Behind a rover's rear hatch, the parts that the user reaches for sit on one support across the chassis. Positions in mm: x from the middle, y from the front screw row, rearward.
- It rests on two folded ledges whose inner edges are 168 apart, with M4 threads at x ±98, y 0 and 50. Folding may put them 1 mm out sideways.
- Air block: M3 from below at (−55, 20) and (−29, 20).
- Regulator: M3 at (48, 5) and (48, 19).
- Fuse holder: M3 at (8, 44) and (22, 44).
- Charging socket: M8 bush at (−60, 42).
- Lead grommet for a 12 mm hole at (−34, 42).
- A hand may press on it with 20 N.
- One a year; dry and dusty.

All the neighbours stand on one level, so a flat plate does the whole job and needs no folding. It is laser cut from 1.5 mm 5052, 212 × 66 mm with 5 mm corners, and is small and stiff enough to tumble.

A 20 N push in the middle of the 196 mm between screws gives 980 N mm. Over 66 × 1.5 mm that is about 40 MPa, well under the yield near 190. The plate then sinks about 2.4 mm, which does no harm to sockets and knobs; a thicker one would only add mass.

The four end holes are slots, 6.5 × 4.5 mm, lying across the chassis. An M4 screw can shift 1.25 mm each way in them, more than the folds ask. The M3 holes are 3.4 mm and the socket's 8.3 mm. The plate reaches 8 mm beyond each screw row.

The part in OpenSCAD (millimetres):

```openscad
// Shelf.
//
// x points to the rover's left, y to its rear, z up from the ledges. The front screw row, the brief's y = 0, lies at y = 420 here.

$fn = 96;

eps = 0.01;
SIDES = [-1, 1];  // right, left
CLEAR_M3 = 3.4;  // ISO 273 medium
CLEAR_M4 = 4.5;
PLATE_SLOT = 6.5;
SHEET = 1.5;
GROMMET_HOLE = 12;
PLATE_X = 106;
PLATE_SCREW_X = 98;
SHELF_Y = [420, 470];
PLATE_EDGE = 8;
AIR_BLOCK_AT = [-42, 432];
AIR_BLOCK_FEET = [[-13, 8], [13, 8]];
REGULATOR_AT = [48, 432];
JACK_AT = [-60, 462];
UNIT_FEET = 14;
CHARGE_FUSE_AT = [15, 464];
SHELF_WAY_AT = [-34, 462];
UNIT_SCREWS = [
    for (foot = AIR_BLOCK_FEET) AIR_BLOCK_AT + foot,
    for (k = SIDES) REGULATOR_AT + [0, k * UNIT_FEET / 2],
    for (k = SIDES) CHARGE_FUSE_AT + [k * UNIT_FEET / 2, 0]
];

// Round holes of one size.
module holes(d, points) {
    for (p = points)
        translate(p) circle(d = d);
}

// Slots for M4 screws, along x.
module slots(length, points) {
    for (p = points)
        translate(p)
            hull()
                for (s = SIDES)
                    translate([s * (length - CLEAR_M4) / 2, 0]) circle(d = CLEAR_M4);
}

// A plate from wing to wing, with a screw at each end of both rows.
module cross_plate(rows) {
    difference() {
        translate([0, (rows[0] + rows[1]) / 2])
            offset(r = 5) offset(delta = -5)
                square([2 * PLATE_X, rows[1] - rows[0] + 2 * PLATE_EDGE], center = true);
        slots(PLATE_SLOT, [for (s = SIDES, y = rows) [s * PLATE_SCREW_X, y]]);
    }
}

linear_extrude(SHEET)
    difference() {
        cross_plate(SHELF_Y);
        holes(CLEAR_M3, UNIT_SCREWS);
        holes(8.3, [JACK_AT]);
        holes(GROMMET_HOLE, [SHELF_WAY_AT]);
    }
```
